Design the lower half of an arm that holds probes over a beaker and slides on an upright 10 mm rod. From the rod, x runs toward the disc, y rearward; z starts at the seam under the disc.

- Upper half: the seam climbs at x 32 to 38, then runs at about z 42 to 46. Screw bosses, 7 mm, stand at radius 40.25 round x 96, at 60, 140, 220 and 300°. A 4.4 mm lever post ends at (12, 3), z 38; the brake lever turns on it from z 38.2 to 47.8. Bosses and post take 2.2 mm thread-forming screws, with heads 4.2 mm across and 1.8 mm high. Its rod guide is at z 61.
- Disc hub: 69.7 mm.
- Button: 18 mm, from the front at x 31, z 43. Its lower flange, radius 10.6 mm, must stay inside.
- Stop collar: a peg 6 mm wide, 6.3 to 8.8 mm from the rod's axis at 130° to x, up to z 36. It carries the lowered arm and stops it swinging.

Load: 2 N sideways at the disc. Ethanol wipes. 1,500 a year.

This half closes the arm and takes the stop. It is moulded in PC-ABS with 2 mm walls, and with the upper half it forms a closed box, stiffer in twist than an open channel.

- **Rod guide.** A 10.2 mm bore at z 32, in a 15 mm boss, lies 29 mm below the upper guide; the two keep the arm level.
- **Peg socket.** It is 6.3 mm wide and 4 mm deep, so its roof lands on the peg at z 36. The arm's round end cuts the socket's side walls off 8.4 mm from the rod's axis, just short of the peg's outer edge. A nudge gives 2 × 96 = 192 N mm, or 192 / 8.4 = 23 N there. Play of 0.15 mm per side lets the disc move about 0.15 × 96 / 8.4 = 1.7 mm.
- **Lever post.** An 8.8 mm boss meets its end, and a screw through it holds the post at both ends.
- **Button hole.** At 18.4 mm it passes the button but overlaps the flange by 1.4 mm.
- **Ring.** Its bore is 70 mm, for the hub to turn in. Four screws sit in 4.6 mm wells, so their heads stay above the underside.

The part in CadQuery (millimetres):

```python
"""Arm bottom. Here z is 118 mm more than in the brief: the seam under the disc lies at RING_SEAM."""

from math import cos, radians, sin, tan
import cadquery as cq

DRAFT = 0.6
THIN_WALL = 2
ROD_D = 10
ARM_TURN = -40
ARM_REACH = 96
ARM_HALF, BEAM_Z, RING_Z, RING_SEAM, RING_R = 9, (150, 179), (110, 126), 118, (35, 45.5)
BUTTON_AT = (31, 161)
BUTTON_D = 18
ARM_SEAM = [(-15, 164.5), (32, 160), (37.5, RING_SEAM), (160, RING_SEAM)]
PIVOT = (12, 3)
LEVER_Z = (156.2, 165.8)
ARM_BORE = ROD_D + 0.2
RING_SCREWS = [(ARM_REACH + 40.25 * cos(radians(a)), 40.25 * sin(radians(a))) for a in (60, 140, 220, 300)]
PEG = ((-3, 3), (6.3, 8.8))
PEG_Z = BEAM_Z[0] + 4


def slope(degrees):
    return tan(radians(degrees))


def post(d, at, tip, root):
    """A boss or a cored hole: d across at its tip, widening toward its root."""
    length = abs(root - tip)
    way = cq.Vector(0, 0, 1 if root > tip else -1)
    cone = cq.Solid.makeCone(d / 2, d / 2 + length * slope(DRAFT), length, cq.Vector(*at, tip), way)
    return cq.Workplane(obj=cone)


def outline(points, inset=0):
    """A side view inside (x, z) corners; a third number rounds that corner."""
    corners = [cq.Vector(p[0], p[1], 0) for p in points]
    face = cq.Face.makeFromWires(cq.Wire.makePolygon(corners, close=True))
    for u, v, radius in (p for p in points if len(p) > 2):
        corner = min(face.Vertices(), key=lambda w: (w.Center() - cq.Vector(u, v, 0)).Length)
        face = face.fillet2D(radius, [corner])
    wire = face.outerWire().rotate(cq.Vector(0, 0, 0), cq.Vector(1, 0, 0), 90)
    view = cq.Workplane("XZ").add(wire).toPending()
    return view.offset2D(-inset, "intersection") if inset else view


def peg_socket():
    (left, right), (near, _) = PEG
    x, y = (left - 0.15, right + 0.15), (near - 0.3, ARM_HALF + 3)
    root = BEAM_Z[0] - 1
    width, depth = x[1] - x[0], y[1] - y[0]
    grow = 2 * (PEG_Z - root) * slope(DRAFT)
    return (
        cq.Workplane(origin=(sum(x) / 2, sum(y) / 2, root))
        .rect(width + grow, depth + grow)
        .workplane(offset=PEG_Z - root)
        .rect(width, depth)
        .loft(ruled=True)
        .rotate((0, 0, 0), (0, 0, 1), -ARM_TURN)
    )


def arm_half(z):
    return ARM_HALF + (z - BEAM_Z[0]) * slope(DRAFT)


def arm_body(inset):
    """The cranked arm and its ring, drafted for the lower half."""
    (under, top), (sole, shelf), (bore, r) = BEAM_Z, RING_Z, RING_R
    crank = [(-20, under), (24.5, under, 5), (29.5, sole, 19), (62, sole), (62, shelf), (46, shelf, 4), (43, top, 19), (-20, top)]
    lean = 8 * slope(1)
    low, high = sole - 5, top + 5
    low_width, high_width = (2 * (arm_half(z) - inset) for z in (low, high))
    body = (
        cq.Workplane(origin=(40, 0, low))
        .slot2D(80 + low_width, low_width)
        .workplane(offset=high - low)
        .slot2D(80 + high_width, high_width)
        .loft(ruled=True)
        .intersect(outline(crank, inset).extrude(300, both=True))
    )
    if not inset:
        # the rims of both flanks and of the round rear end
        body = body.edges().filter(lambda e: e.BoundingBox().xlen > 1).fillet(3)
    body = body.cut(cq.Workplane().box(14, 40, 40, centered=(False, True, False)).translate((56, 0, 100)))
    ring = [(bore + lean, sole), (r - lean, sole, 3), (r, RING_SEAM), (r - lean, shelf), (bore + lean, shelf), (bore, RING_SEAM)]
    return body.union(outline(ring, inset).revolve(360, (0, 0, 0), (0, 1, 0)).translate((ARM_REACH, 0, 0)))


def under_arm_seam():
    rear, knee, heel, toe = ARM_SEAM
    points = [(-60, rear[1]), rear, (*knee, 11), (*heel, 12), toe, (200, toe[1]), (200, 60), (-60, 60)]
    return outline(points).extrude(300, both=True)


def button_hole():
    x, z = BUTTON_AT
    return cq.Workplane("XZ", origin=(x, -6, z)).circle((BUTTON_D + 0.4) / 2).extrude(9)


ARM_SCREWS = [(*PIVOT, LEVER_Z[0] - 2.2), *[(*at, RING_SEAM - 3.2) for at in RING_SCREWS]]


def make_arm_bottom():
    arm = arm_body(0).cut(arm_body(THIN_WALL)).intersect(under_arm_seam())
    arm = arm.union(post(15, (0, 0), LEVER_Z[0] - 0.2, BEAM_Z[0] + 1))
    arm = arm.union(post(8.8, PIVOT, LEVER_Z[0] - 0.2, BEAM_Z[0] + 1))
    for at in RING_SCREWS:
        arm = arm.union(post(7.6, at, RING_SEAM, RING_Z[0] + 1.5))
    for x, y, z in ARM_SCREWS:
        arm = arm.cut(post(4.6, (x, y), z, z - 6))
        arm = arm.cut(cq.Workplane(origin=(x, y, z - 1)).circle(2.5 / 2).extrude(5))
    arm = arm.cut(post(ARM_BORE, (0, 0), BEAM_Z[0], LEVER_Z[0])).cut(peg_socket())
    return arm.cut(button_hole())


result = make_arm_bottom()
```
